One of two side plates of a lifting carriage; a follower roller runs level in it while a cylinder lifts it. The datum is the mast's centre line at roller height, with X toward the load and Z up.

- Follower: 52 mm across and 18 mm wide, starting 0.5 mm outside the inner face. Its centre travels from X = 87 to 314 mm. It presses with 5.6 kN, and a 5 mm pad ends its path at each end.
- On the inner face, 24.97 mm round ends with M10 threads, standing out 5.5 mm, arrive at (0, 110), (0, −110) and (160, −130). The last one lifts the plate.
- A cross-piece meets the inner face at Z = −80: M10 at X = 83, and 12 mm dowels standing out 8 mm at X = 57 and 109.
- Screw heads may not stand proud.
- The cylinder's cap comes up to Z = −179.
- Oil mist and chips. 60 a year.

The roller's track decides the material. About 13.5 mm of roller width carries 5.6 kN, which gives a contact stress near 760 MPa. C45 can be induction-hardened along the track while the rest stays tough.

The slot runs from X = 56 to 345 mm, which is the roller's travel plus its radius and a pad at each end. It is 52.4 mm high, so the roller touches one track at a time and can roll.

The plate is 15 mm thick. Sockets 6 mm deep take the round ends in shear, countersunk M10 heads sink from outside, and 3 mm of plain hole remains between. Bending under the slot is only about 20 MPa. Two outer corners are cut by 90 mm because little load runs there.

The outline is laser-cut. Slot and sockets are milled in one set-up, since their relative position keeps the track level. The lower edge at Z = −155 clears the cylinder cap by 24 mm.

The part in CadQuery (millimetres):

```python
"""Near carriage plate, drawn lying down: X and Y are the brief's X and Z, and the inner face lies at Z = 0."""

from math import radians, tan
import cadquery as cq

CLEAR = {4: 4.5, 5: 5.5, 6: 6.6, 8: 9, 10: 11, 12: 13.5, 14: 15.5, 16: 17.5}
SINK = 2.24  # ISO 10642 head diameter over thread diameter
EDGE = 0.5
CYLINDER_X = 160
PLATE_BACK, PLATE_FRONT, PLATE_H, PLATE_T, PLATE_CUT, PLATE_CORNER = -42, 376, 310, 15, 90, 4
SLOT_FROM, SLOT_TO, SLOT_H, SLOT_CORNER = 56, 345, 52.4, 6
ROLLER = (25, 52, 18)
ROLLER_SPAN = 220
SOCKET_D = ROLLER[0]
SOCKET_PLAY = 0.1
SOCKET_H = 6
PLATE_SCREW = 10
CROSS_Z = -130
BRIDGE_Z = -80
BRIDGE_X = 83
DOWEL_X = (57, 109)
DOWEL_D = 12
DOWEL_IN = 8

DOWELS_AT = [(x, BRIDGE_Z) for x in DOWEL_X]
STUDS_AT = [(0, ROLLER_SPAN / 2), (0, -ROLLER_SPAN / 2)]
SOCKETS_AT = [*STUDS_AT, (CYLINDER_X, CROSS_Z)]
PLATE_SCREWS_AT = [*SOCKETS_AT, (BRIDGE_X, BRIDGE_Z)]


def drilled(d, depth):
    tip = depth + d / 2 / tan(radians(59))
    return cq.Workplane("XZ").polyline([(0, 0), (d / 2, 0), (d / 2, depth), (0, tip)]).close().revolve()


top = PLATE_H / 2
outline = [
    (PLATE_BACK, -top),
    (PLATE_FRONT - PLATE_CUT, -top),
    (PLATE_FRONT, PLATE_CUT - top),
    (PLATE_FRONT, top - PLATE_CUT),
    (PLATE_FRONT - PLATE_CUT, top),
    (PLATE_BACK, top),
]
slot = (
    cq.Workplane("XY")
    .box(SLOT_TO - SLOT_FROM, SLOT_H, PLATE_T, centered=(True, True, False))
    .edges("|Z")
    .fillet(SLOT_CORNER)
    .translate(((SLOT_FROM + SLOT_TO) / 2, 0, 0))
)
sockets = (
    cq.Workplane("XY")
    .pushPoints(SOCKETS_AT)
    .circle((SOCKET_D + SOCKET_PLAY) / 2)
    .extrude(SOCKET_H)
)
dowel = drilled(DOWEL_D + SOCKET_PLAY, DOWEL_IN + 1.5)

plate = (
    cq.Workplane("XY")
    .polyline(outline)
    .close()
    .extrude(PLATE_T)
    .edges("|Z")
    .fillet(PLATE_CORNER)
    .cut(slot)
    .faces(">Z")
    .workplane(origin=(0, 0, PLATE_T))
    .pushPoints(PLATE_SCREWS_AT)
    .cskHole(CLEAR[PLATE_SCREW], SINK * PLATE_SCREW, 90)
    .cut(sockets)
)
plate = (
    plate.edges("%CIRCLE")
    .filter(lambda e: abs(e.Center().z - SOCKET_H) < 0.01 and e.radius() > SOCKET_D / 2)
    .fillet(EDGE)
)
for x, y in DOWELS_AT:
    plate = plate.cut(dowel.translate((x, y, 0)))

result = plate
```
